The core of a keyless drill chuck sits on a 24 mm long B16 arbor (15.733 mm at the back face, taper 1:20) and takes an M10 x 1.5 left-hand clamping screw, whose head stops on the core's front face, 55.5 mm from the back, with its tip then at 26.5 mm. All positions count from the back face: a shell turns round the core with bores of 29.5 mm (18.1 to 37.5) and 36 mm (37.5 to 60.5), pulled forward onto 18 balls of 6 mm on a 36 mm circle at 43 mm, its own groove having radius 3.15 mm, centred on 35.8 mm at 43.1. A hand ring, bore 26.57 ± 0.01 mm, is pressed on against a shoulder at 17.3 mm, and a guide of 27.2 mm bore surrounds the front beyond 50.1 mm. Drilling brings 26 kN and 20 N m, among grease and chips; 10,000 are needed a year.

Socket, ball race and running lands must share one axis, so I turn the body from 16MnCr5 bar, case harden it with the thread protected, and grind those faces in one chucking.

Two lands, 35.95 and 29.45 mm, run in the shell with 0.05 mm of play. The waist between them drops to 28.5 mm and needs no grinding. The front land is also the flange that takes the thrust. Its race has radius 3.15 mm, centred 0.1 mm outside the ball circle and 0.1 mm nearer the back, so the balls bear at 48 degrees and each carries 26,000 / 18 / sin 48° = 1.9 kN.

A boss of 24 mm reaches into the guide and gives the thread its length. Ahead of the taper, a relief of 15.2 mm lets the grinding wheel run out. The stub is 26.6 mm over ground crests, with 104 serrations 0.35 mm deep that bite into the ring, which makes it 0.03 mm tight.

The model, in CadQuery:

```python
"""Body.

z runs from the front face toward the machine, so the back face lies at z = 55.5.
A size ending in _Z counts from the chuck's nose instead, 42 mm ahead of the front face.
"""

import cadquery as cq

EDGE = 0.5
FINE_EDGE = 0.2
BORE_D = 36
JOURNAL_D = 29.5
RACE_R = 3.15
RACE_Z = 54.5
RACE_SHIFT = 0.1  # each race is centred so far past the balls, across and along, so they bear at 48 degrees
THREAD_D = 10
BACK_Z, STUB_D, STUB_END_D, STUB_CHAMFER = 97.5, 26.6, 23.2, 1.2
SERRATIONS, SERRATION_DEPTH = 104, 0.35  # straight knurl of 0.8 pitch, DIN 82
SERRATION_L = 16
BODY_Z, LAND_Z, LAND_PLAY, BOSS_D = 42, 47.5, 0.05, 24
LAND_D, REAR_LAND_D = BORE_D - LAND_PLAY, JOURNAL_D - LAND_PLAY
WAIST_D, WAIST_END_Z, WAIST_RAMP = 28.5, 70, 2
SOCKET_D, SOCKET_TAPER, SOCKET_L = 15.733, 0.05, 24.5  # B16 to ISO 239 / DIN 238
RUNOUT_D, RUNOUT_L, RUNOUT_RAMP = 15.2, 2.5, 1
RING_Z = 78.2
SKIRT_L = 2
STUB_Z = RING_Z + SKIRT_L


def half_section(*corners, origin=0):
    """Corners given as (diameter, z), as points of the half section."""
    return [(d / 2, z - origin) for d, z in corners]


small_d, taper_z, floor_z = SOCKET_D - SOCKET_TAPER * SOCKET_L, BACK_Z - SOCKET_L, BACK_Z - SOCKET_L - RUNOUT_L
race_d, race_z = BORE_D + 2 * RACE_SHIFT, RACE_Z + RACE_SHIFT
outline = half_section(
    (THREAD_D, BODY_Z), (BOSS_D, BODY_Z), (BOSS_D, LAND_Z), (LAND_D, LAND_Z), (LAND_D, race_z),
    (race_d - 2 * RACE_R, race_z), (WAIST_D, race_z + WAIST_RAMP), (WAIST_D, WAIST_END_Z - WAIST_RAMP),
    (REAR_LAND_D, WAIST_END_Z), (REAR_LAND_D, STUB_Z), (STUB_D, STUB_Z), (STUB_D, BACK_Z - STUB_CHAMFER),
    (STUB_END_D, BACK_Z), (SOCKET_D, BACK_Z), (small_d, taper_z), (RUNOUT_D, taper_z - RUNOUT_RAMP),
    (RUNOUT_D, floor_z), (THREAD_D, floor_z), origin=BODY_Z)

section = cq.Sketch().polygon(outline + outline[:1])
for point in half_section((LAND_D, LAND_Z), (SOCKET_D, BACK_Z), origin=BODY_Z):
    section = section.vertices(cq.selectors.NearestToPointSelector((*point, 0))).chamfer(EDGE).reset()
for point in half_section((REAR_LAND_D, STUB_Z), origin=BODY_Z):
    section = section.vertices(cq.selectors.NearestToPointSelector((*point, 0))).chamfer(FINE_EDGE).reset()
for point in half_section((BOSS_D, LAND_Z), (STUB_D, STUB_Z), (RUNOUT_D, floor_z), origin=BODY_Z):
    section = section.vertices(cq.selectors.NearestToPointSelector((*point, 0))).fillet(EDGE).reset()
section = section.push([(race_d / 2, race_z - BODY_Z)]).circle(RACE_R, mode="s").reset()

body = cq.Workplane("XZ").placeSketch(section).revolve(360, (0, 0, 0), (0, 1, 0))

# the serration bites into the holding ring
serration = (
    cq.Workplane("XY", origin=(0, 0, BACK_Z - BODY_Z))
    .polarArray(STUB_D / 2, 180 / SERRATIONS, 360, SERRATIONS)
    .polygon(4, 2 * SERRATION_DEPTH)
    .extrude(-SERRATION_L)
)

result = body.cut(serration)
```
